Four identical pieces, on a 90 x 90 mm square, join a cast-epoxy voltage transformer to its steel base plate, earth its core, and carry that 9 kg core and its coils in the mould until the resin sets. Heights count from the plate's upper face: an M6 screw comes up through a 7 mm hole and reaches 12.3 mm; the core's 3 mm steel frame, with a reamed 11.9 mm hole, has its underside at 10 mm; soft wrapping round the frame fills 7 to 16 mm; a 1.5 mm² earth lead arrives at 27 mm on two of the four; and from about 28 mm a hand groove in the block comes within 6 mm of the axis. Tightening a line terminal to 20 N·m puts 20 / (4 x 0.0636 m) = 79 N sideways on each, and 12,000 are needed a year.

One turned piece serves as spacer, screw thread and earth connection. Brass C360 cuts freely, conducts and takes solder; after turning and knurling it is tumbled.

- **Collar:** 16 mm across and 10 mm high. The frame rests on its shoulder at the right height, and the plate is clamped against bare brass, which makes the earth contact. The lowest 7 mm stands in resin, so 79 N sideways presses with 79 / (16 x 7) = 0.7 MPa.
- **Body:** 12 mm, pressed into the frame's 11.9 mm hole for a tight metal joint. The chamfered end leads it in.
- **Groove:** 2 mm wide, from 19 mm up. Up to 16 mm the body sits in the frame and its soft wrapping, where a groove would find no resin to grip.
- **Thread:** M6, 15 mm deep, 2.7 mm beyond the screw's tip, in a blind hole that resin can't enter.
- **Pin:** the body stops at 25 mm and a 3 mm pin goes on to 29 mm for the lead. At full width it would leave less than 1 mm of resin to the hand groove; the pin leaves more than 4.5 mm.

The part in CadQuery (millimetres):

```python
"""Base insert."""

from math import radians, tan
import cadquery as cq

PLATE_T = 4
SADDLE_Z = 14  # the frame's underside, from the plate's lower face
BASE_INSERT = (6, 15, 12, 25, 4)
PITCH = {4: 0.7, 5: 0.8, 6: 1, 8: 1.25, 10: 1.5}
GROOVE_W, GROOVE_DEPTH, GROOVE_FROM_END, PIN_D, PIN_R, INSERT_EDGE, COLLAR_D, COLLAR_H = 2, 0.7, 4, 3, 1, 0.5, 16, SADDLE_Z - PLATE_T
RUN_OUT, DRILL_POINT = 2.5, 140


def cast_insert(m, depth, d, length, pin, collar=False, tapped=True):
    """Knurled against turning (the knurl isn't drawn) and grooved against pulling out.
    Drawn upside down: its mouth, on the plate's upper face, is at z = 0, and heights above that run towards -Z."""
    part = cq.Workplane("XY").circle(d / 2).extrude(-length)
    if collar:
        part = part.union(cq.Workplane("XY").circle(COLLAR_D / 2).extrude(-COLLAR_H))
    part = part.faces("<Z or >Z").edges().chamfer(INSERT_EDGE)
    groove = (
        cq.Workplane("XY", origin=(0, 0, GROOVE_FROM_END - length))
        .circle(d)
        .circle(d / 2 - GROOVE_DEPTH)
        .extrude(GROOVE_W)
    )
    part = part.cut(groove)
    if pin:
        part = part.union(cq.Workplane("XY").circle(PIN_D / 2).extrude(-(length + pin)))
        part = part.faces("<Z").edges().fillet(PIN_R)
    if tapped:
        drill_r, drilled = (m - PITCH[m]) / 2, depth + RUN_OUT * PITCH[m]
        bore = (
            cq.Workplane("XZ")
            .polyline([(0, 0), (0, -drilled - drill_r / tan(radians(DRILL_POINT / 2))), (drill_r, -drilled),
                       (drill_r, -depth), (m / 2, -depth), (m / 2, 0)])
            .close()
            .revolve(360, (0, 0, 0), (0, 1, 0))
        )
        part = part.cut(bore)
    return part


tapped = True

result = cast_insert(*BASE_INSERT, collar=True, tapped=tapped)
```
